An instrument arm stands out from the front wall of a display rover; this part carries its shoulder. Distances run outward from the wall's face. The wall and a plate behind it are 11 mm thick together, and four M5 × 20 screws come through them from inside on a 46 mm circle. The shoulder's socket has a 30.3 mm bore, an outside of 46 mm and a length of 28 mm. It runs from 18 mm to its floor at 46 mm, and is bonded on. A 6 mm spring pin crosses it at 32 mm. A visitor may pull sideways with 100 N on the outstretched tool, 817 mm from the wall. Two are needed a year.

The visitor's pull bends the foot with 100 N × 0.807 m = 81 N·m where its stem leaves the flange. A solid 30 mm stem has 2,650 mm³ there, so it sees about 30 MPa, and 6061-T6 yields at 240. It is a round part, turned from both ends.

The flange is 60 mm across and 10 mm thick. It has four M5 threads right through it, in which the screws engage 9 mm. Tilting over the flange's edge, the pull loads the two far screws with about 0.8 kN each.

The stem ends at 46 mm, on the socket's floor, and leaves 8 mm between flange and socket. A 2 mm bevel eases the corner at its root. The 6 mm cross hole is drilled in a jig with the threads; the pin fixes the shoulder's angle while the glue fills the play.

The model, in CadQuery:

```python
"""Arm foot."""

import cadquery as cq

BODY_X = -35
BODY_L = 1070
SHOULDER = (590, 55, 725)
SOCKET_FROM = 44
ARM_PIN_AT = 58
ARM_FOOT_PCD = 46
STEM_D = 30
STEM_PIN = (6, 45)

ARM_FOOT_T, ARM_FOOT_L = 10, SHOULDER[0] - BODY_X - BODY_L / 2 - SOCKET_FROM

# A turned outline with its chamfers drawn out
ARM_FOOT_OUTSIDE = [
    (0, 0),
    (30 - 0.5, 0),
    (30, 0.5),
    (30, ARM_FOOT_T - 1),
    (30 - 1, ARM_FOOT_T),
    (STEM_D / 2 + 2, ARM_FOOT_T),
    (STEM_D / 2, ARM_FOOT_T + 2),
    (STEM_D / 2, ARM_FOOT_L - 1),
    (STEM_D / 2 - 1, ARM_FOOT_L),
    (0, ARM_FOOT_L),
]

PIN_INSET = ARM_PIN_AT - SOCKET_FROM

foot = cq.Workplane("XZ").polyline(ARM_FOOT_OUTSIDE).close().revolve(360, (0, 0, 0), (0, 1, 0))

ARM_FOOT_HOLES = (
    cq.Workplane("XY")
    .polarArray(ARM_FOOT_PCD / 2, 45, 360, 4)
    .circle(5 / 2)
    .extrude(ARM_FOOT_T)
)

# The hole through the round stem, along x
FOOT_PIN = (
    cq.Workplane("YZ", origin=(0, 0, ARM_FOOT_L - PIN_INSET))
    .circle(STEM_PIN[0] / 2)
    .extrude(STEM_D / 2, both=True)
)

result = foot.cut(ARM_FOOT_HOLES).cut(FOOT_PIN)
```
